- Adjustable strip in the dovetail slide on which a drilling head moves along its arm. The head hangs on it.
- Datum: the spindle's axis, x along the arm. The head's sides are at x -80 and 124, and a 5 mm wiper needs room inside each.
- The arm's flank slopes at 55 degrees from upright and is 18 mm deep, measured level. The head's face runs parallel to it, 7.8 mm away.
- Three M6 set screws press square on the strip's back at x -62, 18 and 98.
- Oilers feed the back at x -12 and 64.
- A locking pad presses on the back at x -35 with up to 3500 N.
- Hanging weight: 2000 N at most. Travel: 380 mm by hand.
- Iron dust and oil. 200 a year.

The strip fills the gap between flank and head, less about 0.4 mm for setting, so it is 7.4 mm thick. It is 194 mm long, which leaves 5 mm at each end for the wipers, and 22 mm wide to cover the flank. Its edges stand at 55 degrees to its faces, so they are upright in the machine.

On a 55 degree flank, 2000 N of weight presses with 2000 / sin 55° = 2440 N, about 0.7 MPa on average. Cast iron takes that, slides well on the iron way when oiled, and can be scraped to fit.

Three dimples, 6.2 mm across and 2 mm deep, take the screws' tips and carry the strip along with the head. Two 3 mm holes lead oil to grooves in the sliding face, 60 x 5 mm and 0.6 mm deep. It is milled flat from iron bar, with both edges cut on an angle plate, and the sliding face scraped last.

The model, in build123d:

```python
"""Gib. Origin midway across the width of its back, where the screws bear, with x from the spindle's axis. It lies flat here, back up; in the machine its back slopes 35 degrees from level. Two grooves spread the oil over its face."""

from math import cos, radians, sin
from build123d import *

X, Y, Z = Vector(1, 0, 0), Vector(0, 1, 0), Vector(0, 0, 1)
CUT = Mode.SUBTRACT
WIPER_T = 5
ARM_FRONT = -15
WAY_Y = -35
WAY_ANGLE = 55
WAY_DEPTH = ARM_FRONT - WAY_Y
HEAD_LEFT = -80
HEAD_RIGHT = 124
GIB_T = 9
GIB_SCREW_XS = (-62, 18, 98)
GIB_X = (HEAD_LEFT + WIPER_T, HEAD_RIGHT - WIPER_T)
GIB_DIMPLE_D = 6.2
GIB_DIMPLE_DEPTH = 2
OILER_XS = (-12, 64)
OIL_HOLE_D = 3
OIL_GROOVE = (60, 5, 0.6)


def facing(at, way, turn=0):
    """A place whose z points along way; its x is the nearest to +x (+y for a way along x), turned about way."""
    way = Vector(way).normalized()
    lead = Y if abs(way.X) > 0.999 else X
    return Location(Plane(at, lead - way * lead.dot(way), way)) * Rot(0, 0, turn)


def outline(points, plane=Plane.XY):
    """A closed outline through (u, v) or (u, v, corner radius)."""
    with BuildSketch() as sketch:
        with BuildLine():
            Polyline(*[p[:2] for p in points], close=True)
        make_face()
        for u, v, radius in (p for p in points if len(p) > 2):
            fillet(sketch.vertices().sort_by_distance((u, v, 0))[0], radius)
    return plane * sketch.sketch


def prism(points, axis, start, end, mode=Mode.ADD):
    """Extrudes an outline along x (drawn in y, z), y (in x, z) or z (in x, y)."""
    plane, way = {"x": (Plane.YZ.offset(start), X), "y": (Plane.XZ.offset(-start), Y), "z": (Plane.XY.offset(start), Z)}[axis]
    extrude(outline(points, plane), end - start, dir=way, mode=mode)


def rounds(d, places, way, length, mode=Mode.ADD):
    with Locations(*[facing(at, way) for at in places]):
        Cylinder(d / 2, length, align=(Align.CENTER, Align.CENTER, Align.MIN), mode=mode)


def drilled(d, places, way, depth):
    rounds(d, places, way, depth, CUT)


def slot(length, width, at, way, along, depth, mode=CUT):
    """A round-ended slot or key, from at along way."""
    with BuildSketch(Plane(at, along, way)) as sketch:
        SlotOverall(length, width)
    extrude(sketch.sketch, depth, dir=way, mode=mode)


GIB_NORMAL = Vector(0, cos(radians(WAY_ANGLE)), sin(radians(WAY_ANGLE)))
GIB_W, GIB_THICK, GIB_SKEW = (WAY_DEPTH - 2) / GIB_NORMAL.Z, GIB_T * GIB_NORMAL.Z, GIB_T * GIB_NORMAL.Y  # its section, square to its faces


def gib_section(back=0, face=0):
    """The gib's section, grown by so much at its back and its face."""
    half, lean = GIB_W / 2, GIB_SKEW / GIB_THICK
    return [(side * half - z * lean, z) for side, z in ((-1, back), (1, back), (1, -GIB_THICK - face), (-1, -GIB_THICK - face))]


with BuildPart() as gib:
    prism(gib_section(), "x", *GIB_X)
    drilled(GIB_DIMPLE_D, [(x, 0, 0) for x in GIB_SCREW_XS], -Z, GIB_DIMPLE_DEPTH)
    drilled(OIL_HOLE_D, [(x, 0, 0) for x in OILER_XS], -Z, GIB_THICK)
    for x in OILER_XS:
        slot(*OIL_GROOVE[:2], (x, 0, -GIB_THICK), Z, X, OIL_GROOVE[2])

result = gib.part
```
